When a reacher is folded, its front shaft lies on top of its rear shaft. This part keeps them together in a bag and lets go when the user lifts the front one.

- Both shafts are channels 12 mm wide and 14 mm high with 1.2 mm walls. The rear one is open downward, the front one upward, with 3.5 mm between their webs.
- Corner radii are 0.8 mm at the webs and 0.4 mm at the open edges.
- A cover 9.2 mm wide fills the rear shaft's opening and stands 0.5 mm proud.
- The part stays on the rear shaft for good and is fitted without tools. It may sit anywhere from 115 to 245 mm along it.
- The front shaft comes out and goes in from above, several times a day, by a weak hand.
- Overall width at most 25 mm. Yearly need: 50,000.

Repeated snapping calls for a thin, tough spring, and one PP moulding can be both the spring and its mounting. Its wall is 1.6 mm nearly everywhere, and it is 14.5 mm long along the shaft. The mould opens in that direction, so the whole profile needs no slide.

Two legs grip the rear shaft. They stand 11.6 mm apart on its 12 mm width, and 0.8 mm barbs hook under its edges, clear of the cover.

Above them an open ring of 8.7 mm inner radius surrounds the front shaft. The shaft's web corners reach 8.9 mm from the ring's centre, so the ring presses on them and stops rattle.

The arms then close to a 9.8 mm mouth. Each must spread 1.1 mm to pass the 12 mm shaft. Lips flared at 35° guide it in. The ring is the widest place at 20.6 mm.

The part in CadQuery (millimetres):

```python
"""Clip. Drawn across the shaft: two barbed legs round the rear shaft, and a ring with flared lips above it."""

import math

import cadquery as cq

DRAFT = 1
EDGE_R = 0.6
PRESS = 0.2  # by which each leg presses on the rear shaft's side
CHANNEL_H = 14
TIP_R = 0.4
CHANNEL_W = 12
FOLD_GAP = 3.5
CLIP_W = 14.5
BARB_L = 4.4
LIP_L = 4.7
CLIP_T, CLIP_R, CLIP_END, NECK_R, LIP_ANGLE, BARB, BARB_PLAY = 1.6, 8.7, 45, 3.5, 35, 0.8, 0.3
ROOT_R = 0.002  # all but sharp: the corner between leg and barb, which the draft opens into a cone


def polar(centre, radius, angle):
    """The point at a radius and an angle (degrees) from centre."""
    a = math.radians(angle)
    return (centre[0] + radius * math.cos(a), centre[1] + radius * math.sin(a))


leg = CHANNEL_W / 2 - PRESS
outer = leg + CLIP_T

# barb: the slanted side runs into the rounded tip
slant = math.atan2(BARB_L - BARB_PLAY - BARB, EDGE_R + BARB)
tip = (leg + EDGE_R + TIP_R * math.tan(slant / 2), -BARB_L + TIP_R)

# ring, and the fillet between it and the leg
ring = (0, CHANNEL_H + FOLD_GAP + CHANNEL_H / 2)
ring_r = CLIP_R + CLIP_T / 2
fillet_angle = -math.degrees(math.acos((outer + NECK_R) / (CLIP_R + CLIP_T + NECK_R)))
fillet_y = polar(ring, CLIP_R + CLIP_T + NECK_R, fillet_angle)[1]

# neck of the flared lip
neck = polar(ring, ring_r + NECK_R, CLIP_END)


def outline(z):
    """The right half of the clip's outline at height z, drawn in by the draft."""
    inset = z * math.tan(math.radians(DRAFT))
    half_t = CLIP_T / 2 - inset
    lip_near = polar(neck, NECK_R - half_t, 180 - LIP_ANGLE)
    lip_far = polar(neck, NECK_R + half_t, 180 - LIP_ANGLE)
    return (
        cq.Workplane("XY", origin=(0, 0, z))
        .moveTo(0, CHANNEL_H + inset)
        .lineTo(leg - EDGE_R, CHANNEL_H + inset)
        .tangentArcPoint((leg + inset, CHANNEL_H - EDGE_R), relative=False)
        # barb
        .lineTo(leg + inset, -BARB_PLAY + ROOT_R)
        .tangentArcPoint((leg - ROOT_R, -BARB_PLAY - inset), relative=False)
        .lineTo(leg - BARB + inset, -BARB_PLAY - inset)
        .lineTo(leg - BARB + inset, -BARB_PLAY - BARB + inset * (1 - math.sin(slant)) / math.cos(slant))
        .lineTo(*polar(tip, TIP_R - inset, 270 - math.degrees(slant)))
        .tangentArcPoint((tip[0], -BARB_L + inset), relative=False)
        .lineTo(outer - TIP_R, -BARB_L + inset)
        .tangentArcPoint((outer - inset, -BARB_L + TIP_R), relative=False)
        # outside of the leg and the ring
        .lineTo(outer - inset, fillet_y)
        .tangentArcPoint(polar(ring, ring_r + half_t, fillet_angle), relative=False)
        .tangentArcPoint(polar(ring, ring_r + half_t, CLIP_END), relative=False)
        # lip
        .tangentArcPoint(lip_near, relative=False)
        .lineTo(*polar(lip_near, LIP_L, 90 - LIP_ANGLE))
        .tangentArcPoint(polar(lip_far, LIP_L, 90 - LIP_ANGLE), relative=False)
        .lineTo(*lip_far)
        .tangentArcPoint(polar(ring, ring_r - half_t, CLIP_END), relative=False)
        # inside of the ring
        .tangentArcPoint((0, ring[1] - ring_r + half_t), relative=False)
        .close()
        .val()
    )


quarter = cq.Solid.makeLoft([outline(0), outline(CLIP_W / 2)], True)

result = (
    cq.Workplane(obj=quarter)
    .mirror("YZ", union=True)
    .mirror("XY", union=True)
)
```
